Two sample plates sit one behind the other in a robot's drawer, with some play in their nests. This spring stands between them and pushes both outward against fixed walls. Sizes in mm, from the axis of the M3 stud that holds it and from the floor it stands on.

- Stud: rises 4.6; its nut is 5.5 across flats.
- Plates: flange 2.4 high, near edge 9.1 either side when home. A plate may come down 0.7 nearer. Above the flange its body steps back by 1.9.
- Push of one spring on each plate: 1.5 to 3 N when home. Two springs share a plate of up to 0.3 kg.
- Plates are lowered from above by a gripper, and must not catch.
- The recess ends 8 to one side of the stud.
- 4 to 40 °C, condensate, 70% ethanol.
- 1,800 a year.

A soft push from a short spring is the problem here. A straight leg of 0.3 x 10 mm strip, 12 mm long, would give 0.135 mm per newton and press with about 6 N at the 0.8 mm of bend used here. I therefore fold each side into a hairpin: a post rises 11.5 mm from the foot, bends over, and a 12 mm leg comes down outside it. Post, bow and leg together give 0.4 mm per newton, so 0.8 mm makes 2 N.

The highest stress is in the bow, when a plate comes down 0.7 mm too near and the bend grows to 1.5 mm: 3.8 N x 12.8 mm over a section modulus of 0.15 mm³ is 324 MPa, which is low for 301 spring steel. That steel also withstands condensate and ethanol.

The legs lean out by 12 degrees. At the top they stand 1.6 mm inside the plate's edge, so a plate that comes down 0.7 mm too near still slides in. One foot, 6.6 mm long, carries both legs and seats the nut. The strip is laser-cut and bent on a multi-slide, with radii of four thicknesses.

The model, in OpenSCAD:

```openscad
// Clip.

$fn = 96;

CLIP_W = 10;
CLIP_T = 0.3;
CLIP_R = 1.2;
CLIP_FOOT = 6.6;
CLIP_RISE = 11.5;
CLIP_LEG = 12;
CLIP_LEAN = 12;

HOLE_D = 3.2;
eps = 0.01;

r = CLIP_R + CLIP_T / 2;
heel = [CLIP_FOOT / 2, CLIP_T / 2 + r];        // centre of the heel's bend
bow = heel + [2 * r, CLIP_RISE];               // centre of the bow's bend

function arc(c, r, from, to) =
    let (n = ceil($fn * abs(to - from) / 360))
    [for (i = [0:n])
        let (a = from + (to - from) * i / n)
        c + r * [cos(a), sin(a)]];

// One skin of the strip, from the middle of the foot to the tip of the leg,
// at a distance d outside the foot's centre line
function skin(d) = concat(
    [[-eps, CLIP_T / 2 - d]],
    arc(heel, r + d, -90, 0),
    arc(bow, r - d, 180, CLIP_LEAN),
    [bow + (r - d) * [cos(CLIP_LEAN), sin(CLIP_LEAN)]
         + CLIP_LEG * [sin(CLIP_LEAN), -cos(CLIP_LEAN)]]
);

module half_profile() {
    outer = skin(CLIP_T / 2);
    inner = skin(-CLIP_T / 2);
    polygon(concat(outer, [for (i = [len(inner) - 1:-1:0]) inner[i]]));
}

module clip() {
    difference() {
        rotate([90, 0, 90])
            linear_extrude(height = CLIP_W, center = true)
                union() {
                    half_profile();
                    mirror([1, 0]) half_profile();
                }
        translate([0, 0, -eps])
            cylinder(d = HOLE_D, h = CLIP_T + 2 * eps);
    }
}

clip();
```
